The front cover of a dehumidifier must hold at the top without visible screws. The cover stands on a ledge at its foot, where two screws secure it, so the joint at the top only stops it from tipping forward. The joint lies between the cabinet's front panel and the inside of the 1.5 mm aluminium cover. With the cover on, the two faces are 21.5 mm apart. The panel takes 4.8 mm screws at the centre and 400 mm to each side, 735 mm above the floor. The cover's flat inner face ends at 786 mm. To come off, the cover may rise 12 mm. Humid pool air reaches the joint. 3,000 units are built a year.

A stepped strip can hook into its own twin, so one part serves both sides. It is 900 mm long, in 1.5 mm aluminium 5052, which welds to the cover and bends cold. It is laser cut and bent twice.

From the web, the strip steps out 12.5 mm and then turns up into a 12 mm lip. Two steps facing each other across 21.5 mm overlap by 3.5 mm. That holds two 1.5 mm lips and 0.5 mm of play. The lips engage over 9.5 mm of height, so the 12 mm lift frees them. About 1 mm remains above and below, and the cover's weight therefore stays on its ledge.

Three 6 mm holes match the panel's screws. They go unused in the welded piece.

The model, in FreeCAD:

```python
"""Cleat, as it sits on the panel: y = 0 is the panel's face, z = 0 the line of its screws, 735 mm above the floor.

The piece in the cover is turned upside down, with its holes 774.5 mm above the floor.
"""

import FreeCAD as App
import Part
from FreeCAD import Vector

T_BASE = 1.5
B_BASE = 2 * T_BASE
CLEAR = 6
CLEAT_L = 900
CLEAT_WEB, CLEAT_OUT, CLEAT_LIP = 14, 12.5, 12

x, z = CLEAT_L / 2, CLEAT_WEB - B_BASE
top = CLEAT_WEB - T_BASE + CLEAT_LIP


def line(a, b):
    return Part.LineSegment(Vector(-x, *a), Vector(-x, *b)).toShape()


def bend(a, b, centre):
    """Quarter circle from a to b."""
    a, b, centre = Vector(-x, *a), Vector(-x, *b), Vector(-x, *centre)
    middle = centre + (a + b - centre * 2).normalize() * (a - centre).Length
    return Part.Arc(a, middle, b).toShape()


low = (B_BASE, z)
high = (CLEAT_OUT - B_BASE, CLEAT_WEB + T_BASE)

profile = Part.Wire([
    line((0, -10), (0, z)),
    bend((0, z), (B_BASE, CLEAT_WEB), low),
    line((B_BASE, CLEAT_WEB), (CLEAT_OUT - B_BASE, CLEAT_WEB)),
    bend((CLEAT_OUT - B_BASE, CLEAT_WEB), (CLEAT_OUT - T_BASE, CLEAT_WEB + T_BASE), high),
    line((CLEAT_OUT - T_BASE, CLEAT_WEB + T_BASE), (CLEAT_OUT - T_BASE, top)),
    line((CLEAT_OUT - T_BASE, top), (CLEAT_OUT, top)),
    line((CLEAT_OUT, top), (CLEAT_OUT, CLEAT_WEB + T_BASE)),
    bend((CLEAT_OUT, CLEAT_WEB + T_BASE), (CLEAT_OUT - B_BASE, CLEAT_WEB - T_BASE), high),
    line((CLEAT_OUT - B_BASE, CLEAT_WEB - T_BASE), (B_BASE, CLEAT_WEB - T_BASE)),
    bend((B_BASE, CLEAT_WEB - T_BASE), (T_BASE, z), low),
    line((T_BASE, z), (T_BASE, -10)),
    line((T_BASE, -10), (0, -10)),
])
cleat = Part.Face(profile).extrude(Vector(CLEAT_L, 0, 0))

holes = [
    Part.makeCylinder(CLEAR / 2, CLEAT_OUT, Vector(hx, -1, 0), Vector(0, 1, 0))
    for hx in (-400, 0, 400)
]
cleat = cleat.cut(holes)

result = cleat
Part.show(result)
```
